Design the contact at each end of a row of AA cells in a battery toy. It touches one cell and passes its current, up to 0.75 A, to a soldered lead with insulation up to 1 mm across.

Take the middle of the contact's lower edge as datum. The cell's axis is 7.25 mm above it, and the plus button is about 5.5 mm across. At minus ends a coil spring, 4.6 mm across, is soldered on instead. The cell presses with 4 to 6 N, and a plastic wall backs the contact.

The contact is pushed up from below into a moulded slot 0.34 mm thick, 9.96 mm long and 2.3 mm high, and must stay there unaided. Above the slot it stands between ribs 8 mm apart. The wall has a window for the lead, 3.2 mm wide, from 12.1 mm up. We need 800,000 a year.

The contact has to hold itself, meet the cell and offer a place to solder. One flat blank does all three, so it is stamped from 0.3 mm DC01 steel without a bend, and nickel-plated against corrosion and for soldering.

The foot is a bar 10 mm long and 2.3 mm high that fills the slot. A barb at each end stands out 0.25 mm and bites into the plastic. The bar's shoulders stop against the top of the slot and set the height.

Above it the plate is 7 mm wide, which leaves 0.5 mm to each rib. It reaches 10.9 mm up, past the button's upper edge at about 10 mm. The same plate takes the spring at minus ends, so one tool serves both.

A lug 2.6 mm wide continues to 15.5 mm, into the window. Its 1.2 mm hole holds the stripped lead while it is soldered.

The model, in CadQuery:

```python
"""End contact."""

import cadquery as cq

CONTACT_T, CONTACT_BAR, CONTACT_W, CONTACT_TOP = 0.3, 2.3, 7, 10.9
CONTACT_LUG, LUG_HOLE, LUG_HOLE_D = (2.6, 15.5), 14.1, 1.2  # width and height of the solder lug
CONTACT_BARB = ((0, 0.5), (0.25, 0.5), (0, 1.5))


def whole(half):
    """An outline that is symmetric about x = 0, from its half on the +x side."""
    return [*half, *((-x, y) for x, y in reversed(half))]


def corners(body, x, y):
    """The upright edges at (x, y) and (-x, y)."""
    return body.edges("|Z").filter(
        lambda e: abs(abs(e.Center().x) - x) < 0.001 and abs(e.Center().y - y) < 0.001
    )


# A barbed bar along x, with a plate toward +y and a solder lug
reach, half, (lug, top) = (CONTACT_W + 3) / 2, CONTACT_W / 2, CONTACT_LUG
edge = [
    (reach, 0),
    *((reach + out, y) for out, y in CONTACT_BARB),
    (reach, CONTACT_BAR),
    (half, CONTACT_BAR),
    (half, CONTACT_TOP),
    (lug / 2, CONTACT_TOP),
    (lug / 2, top),
]

plate = cq.Workplane("XY").polyline(whole(edge)).close().extrude(CONTACT_T)
plate = corners(plate, half, CONTACT_BAR).fillet(0.4)
plate = corners(plate, half, CONTACT_TOP).fillet(1.5)
plate = corners(plate, lug / 2, CONTACT_TOP).fillet(0.4)
plate = corners(plate, lug / 2, top).fillet(1)

result = plate.faces(">Z").workplane(origin=(0, LUG_HOLE, 0)).hole(LUG_HOLE_D)
```
